The upper shell closes a pool cleaner from above and passes the lifting load from handle to chassis; 20,000 a year. Datum: centre, x across, y along, z up from the pool floor, mm.
- Chassis posts end at (±100, ±149, 214); its deck lies at z 131 to 134.
- Handle knuckles, 50 long in y, sit at z 224 from x ±135 outward, fixed at (±143.5, ±18.5). Lift: 210 N in all, on pivots at x ±169.
- The filter, 224 × 264, with bars 62 wide out to y ±151, lifts out upward. Its flush lid is 263 wide.
- Lid fingers, 7.2 wide and 8.4 at their hubs, at y −8, x ±124.5 to 128.5, with screw heads out to x ±130.9, pass upright, then turn to lock under the shell.
- Side frames: plates at x ±147 to 150, y ±110, up to z 197; their rims and posts stand out to x ±195.
- Shoulder tabs, 13 wide, enter at y ±44, z 220.2 to 222.6.
- End trims: 204 wide at z 158, 239 at z 131.
- Cable sleeve, 14 across, at x 129, z 141, rear (+y).

Sun, chlorine.

Lifting loads two small places, the knuckles. Each takes 105 N at its pivot, 25.5 mm outboard of its screws, and pries on its inner edge, 8.7 mm inboard of them. The screws hold 105 × 34.2 / 8.7 = 413 N, or 206 N each. Each pulls on half of the seat's 3 mm floor, 25 mm wide less its hole and 15.3 mm across: even as a plain beam that bends at 206 × 15.3 / 4 / 30.9 = 26 MPa, and ASA yields at about 45. The four posts take about 53 N each. Flat seats are sunk into the crown for the knuckles, and wells for the post screws, so both joints clamp on level plastic.

A 3 mm ASA moulding stands the sun. The top is domed, at 850 mm radius along the machine, which stiffens it round its large opening.

That opening is 250 × 268 mm, with a bay at each end for the filter's bars. The shell's edge runs on under the lid as a ledge, sunk by the lid's thickness. The lid's fingers lock under this ledge, and two notches let them through when upright.

Frames, trims and cable enter through notches that are open at the bottom, so the shell drops straight on and the mould forms them without slides. Only the slots for the shoulder tabs need one on each flank. They are longer than the tabs, so air can escape.

The notches for the end trims are 0.4 mm larger than the trims at the top and both sides. At the trims' own size there would be no gap, and a trim moulded slightly large would hold the shell off its posts.

The model, in build123d:

```python
"""Shell."""

import math
from functools import cache
from build123d import *

WALL = 3.0
DRAFT, FINE_DRAFT = 1.0, 0.6  # walls; ribs, bores and seats
CLEAR_D = 4.4
FRAME_HEAD = (110.0, 197.0)  # half width and top of the plate behind the shoulder
TOP_Z, CROWN_ACROSS, CROWN_ALONG = 250.0, 1800.0, 850.0
SHELL_Z = 131.0
DECK_Z = SHELL_Z + WALL
HULL_SECTION = [(155.5, 90), (152.5, 238.5, 4), (141, 244.6, 8), (0, 254.9, CROWN_ACROSS)]
SHELL_END = (380, [(196, 100), (192.5, 163, 250), (187.5, 194, 250), (182.5, 226, 5), (140, 262)])  # plan radius, profile
LID_END = (480, [(186, 100), (183, 201, 30), (178.5, 210.5, 60), (149, 262)])
SHELL_CORNER = (120, [(175, 127), (130, 188)], 5.0)  # the corner facets: height, line, lean in degrees
LID_BED = [(109.5, 199, 11), (132.2, 228, 12), (133.2, 290)]
LID_SINK = WALL + 0.3
SHELL_OPENING = [(33, -153, 3), (34, -134, 2), (125, -134, 22), (125, 134, 22), (34, 134, 2), (33, 153, 3)]
SHELL_SCREWS, SHELL_SEAT_Z = [(x, y) for x in (-100, 100) for y in (-149, 149)], 214.0
TRIM_EDGE, TRIM_FLANK = (102, 158, 9), 33.0  # top corner; lean of its ends in degrees
CABLE_X = 129.0
CABLE_Z = DECK_Z + 7
TAB_Z = (220.2, 222.6)
SHOULDER_VENT = (30.0, 52.0)  # the shell's slots for the tabs, from y to y
KNUCKLE_Y = 25.0
KNUCKLE_X = 134.8
KNUCKLE_Z = 224.0
KNUCKLE_SCREWS = [(143.5, y) for y in (-18.5, 18.5)]
BAIL_Y = -8.0
LOCK_X = (124.5, 128.5)
SIDE, END = Plane.YZ, Plane.XZ  # sketch planes: (y, z) drawn along +x, and (x, z) drawn along -y


def slope(degrees):
    return math.tan(math.radians(degrees))


def polar(radius, degrees):
    return radius * math.cos(math.radians(degrees)), radius * math.sin(math.radians(degrees))


def mirrored(half):
    """A whole outline from its right half."""
    return [*half, *((-c[0], *c[1:]) for c in reversed(half) if c[0])]


def rectangle(u0, u1, v0, v1, radius=0):
    return [(u0, v0, radius), (u1, v0, radius), (u1, v1, radius), (u0, v1, radius)]


def swung(corners, degrees):
    """Corners turned about the origin."""
    c, s = polar(1, degrees)
    return [(u * c - v * s, u * s + v * c, *rest) for u, v, *rest in corners]


def sketch(corners, plane=Plane.XY, inset=0.0):
    """The face inside an outline, set in by inset; a radius that doesn't fit is made smaller."""
    points = [Vector(c[0], c[1]) for c in corners]
    count = len(points)
    hand = math.copysign(1, sum(points[k - 1].cross(points[k]).Z for k in range(count)))
    ways = [(points[(k + 1) % count] - points[k]).normalized() for k in range(count)]
    turns = [math.atan2(ways[k - 1].cross(ways[k]).Z, ways[k - 1].dot(ways[k])) for k in range(count)]
    points = [p + Vector(0, 0, hand).cross(ways[k - 1] + ways[k]) * (inset / (1 + math.cos(turns[k]))) for k, p in enumerate(points)]
    radii = [max(c[2] - inset * math.copysign(1, hand * t), 0.3) if len(c) > 2 and c[2] and abs(t) > 1e-4 else 0 for c, t in zip(corners, turns)]
    wanted = [r * math.tan(abs(t) / 2) for r, t in zip(radii, turns)]
    fits = [min(1, 0.99 * (points[(k + 1) % count] - points[k]).length / (wanted[k] + wanted[(k + 1) % count] + 1e-9)) for k in range(count)]
    legs = [w * min(fits[k - 1], fits[k]) for k, w in enumerate(wanted)]
    edges = []
    for k, p in enumerate(points):
        if legs[k]:
            edges.append(Edge.make_tangent_arc(p - ways[k - 1] * legs[k], ways[k - 1], p + ways[k] * legs[k]))
        edges.append(Edge.make_line(p + ways[k] * legs[k], points[(k + 1) % count] - ways[k] * legs[(k + 1) % count]))
    return Face(Wire(edges)).transform_shape(plane.reverse_transform)


def prism(corners, start, end, draft=0.0, plane=Plane.XY, inset=0.0):
    """An outline drawn from start to end along the plane's normal; it narrows toward end by draft."""
    with BuildPart() as body:
        if draft:
            loft([sketch(corners, plane.offset(start), inset), sketch(corners, plane.offset(end), inset + abs(end - start) * slope(draft))], ruled=True)
        else:
            extrude(sketch(corners, plane.offset(start), inset), end - start, dir=plane.z_dir)
    return body.part.solid()


def rod(d, start, end, draft=0.0, at=(0, 0), plane=Plane.XY):
    """A cylinder, d across at start, that narrows toward end by draft."""
    length = abs(end - start)
    base = Plane(plane.from_local_coords((*at[:2], start)), plane.x_dir, plane.z_dir * math.copysign(1, end - start))
    return Solid.make_cone(d / 2, d / 2 - length * slope(draft), length, base) if draft else Solid.make_cylinder(d / 2, length, base)


def block(x0, x1, y0, y1, z0, z1):
    return prism(rectangle(x0, x1, y0, y1), z0, z1)


def half_turn(body):
    return body.rotate(Axis.Z, 180)


def paired(*bodies):
    """Each body and its mirror image on the left."""
    return [*bodies, *(body.mirror(SIDE) for body in bodies)]


def pocket(*sizes, **more):
    add(prism(*sizes, **more), mode=Mode.SUBTRACT)


def cut(*bodies):
    add(list(bodies), mode=Mode.SUBTRACT)


def trim_to(body):
    add(body, mode=Mode.INTERSECT)


def holes(places, d, start, end, draft=0.0, plane=Plane.XY):
    cut(*(rod(d, start, end, draft, at, plane) for at in places))


@cache
def crown(inset=0.0):
    """The doubly curved top with its chamfered flanks, longer than the body."""
    axis = Axis((0, 0, TOP_Z - CROWN_ALONG), (1, 0, 0))
    with BuildPart() as form:
        revolve(sketch(mirrored(HULL_SECTION), END, inset).rotate(axis, -20), axis, 40)
    return form.part


@cache
def hull(inset=0.0, lid=False):
    """The crown between two bowed ends."""
    radius, profile = LID_END if lid else SHELL_END
    centre = profile[0][0] - radius
    axis = Axis((0, centre, 0), (0, 0, 1))
    with BuildPart() as end:
        revolve(sketch([(centre + 50, 100), *profile, (centre + 50, 262)], SIDE, inset).rotate(axis, -80), axis, 160)
        add(block(-170, 170, -200, 0, 100 + inset, 262 - inset))
    height, (a, b), lean = SHELL_CORNER
    with BuildPart() as form:
        add(crown(inset))
        trim_to(end.part)
        trim_to(half_turn(end.part))
        if not lid:
            corner = prism([(a[0] + 20, a[1] - 27), (b[0] - 20, b[1] + 27), (240, 240)], height - 15, 256, -lean, inset=15 * slope(lean) - inset)
            cut(corner, half_turn(corner), corner.mirror(SIDE), corner.mirror(END))
    return form.part


@cache
def shell_form(inset=0.0):
    """The shell's surface, with the bed for the lid and the seats of knuckles and screws."""
    seat = prism(rectangle(KNUCKLE_X - 0.3, 175, -KNUCKLE_Y, KNUCKLE_Y, 2), KNUCKLE_Z - inset, 260, -FINE_DRAFT, inset=-inset)
    with BuildPart() as form:
        add(hull(inset))
        cut(prism(mirrored(LID_BED), -220, 220, plane=END, inset=-inset) - hull(LID_SINK + inset, lid=True))
        cut(seat, half_turn(seat))
        holes(SHELL_SCREWS, 9 + 2 * inset, SHELL_SEAT_Z + WALL - inset, 250, -DRAFT)
    return form.part


def trim_edge(bottom):
    x, z, radius = TRIM_EDGE
    return mirrored([(x + (z - bottom) * slope(TRIM_FLANK), bottom), (x, z, radius)])


def cable_arch(grow=0.0, bottom=DECK_Z):
    """The section of the cable's sleeve where it lies on the deck."""
    half = CABLE_Z - DECK_Z + grow
    return [(CABLE_X + u, *rest) for u, *rest in mirrored([(half + 0.2, bottom), (half - 0.1, CABLE_Z + half, half - 0.1)])]


def shell_notches():
    """Open at the bottom: for the side frames, the end trims and the cable."""
    y, z = FRAME_HEAD
    side = prism(mirrored([(y + 4, 110), (y + 1, z + 1, 8)]), 140, 240, plane=SIDE)
    end = prism(trim_edge(110), 150, 280, plane=END, inset=-0.4)  # clear of the trims, so that the shell sits on its posts
    return [side, half_turn(side), end, half_turn(end), prism(cable_arch(0.4, SHELL_Z - 1), -150, -200, plane=END)]


def shell_slots():
    """In the right flank, behind the shoulder: its tabs pass, and its air escapes."""
    near, far = SHOULDER_VENT
    return [prism(rectangle(s * near, s * far, TAB_Z[0] - 0.7, TAB_Z[1] + 0.7, 0.6), 146, 160, -DRAFT, SIDE) for s in (1, -1)]


with BuildPart() as shell:
    add(shell_form())
    cut(shell_form(WALL))
    cut(block(-200, 200, -220, 220, 80, SHELL_Z))
    cut(*shell_notches(), *paired(*shell_slots()))
    pocket(mirrored(SHELL_OPENING), 215, 260)
    # The lock fingers pass the ledge here when the filter handle is up
    cut(block(-LOCK_X[1] - 2.9, LOCK_X[1] + 2.9, BAIL_Y - 5, BAIL_Y + 5, 230, 260))
    holes(SHELL_SCREWS, CLEAR_D, SHELL_SEAT_Z - 1, SHELL_SEAT_Z + 5)
    holes([*KNUCKLE_SCREWS, *swung(KNUCKLE_SCREWS, 180)], CLEAR_D, KNUCKLE_Z - 5, KNUCKLE_Z + 1)

result = shell.part
```
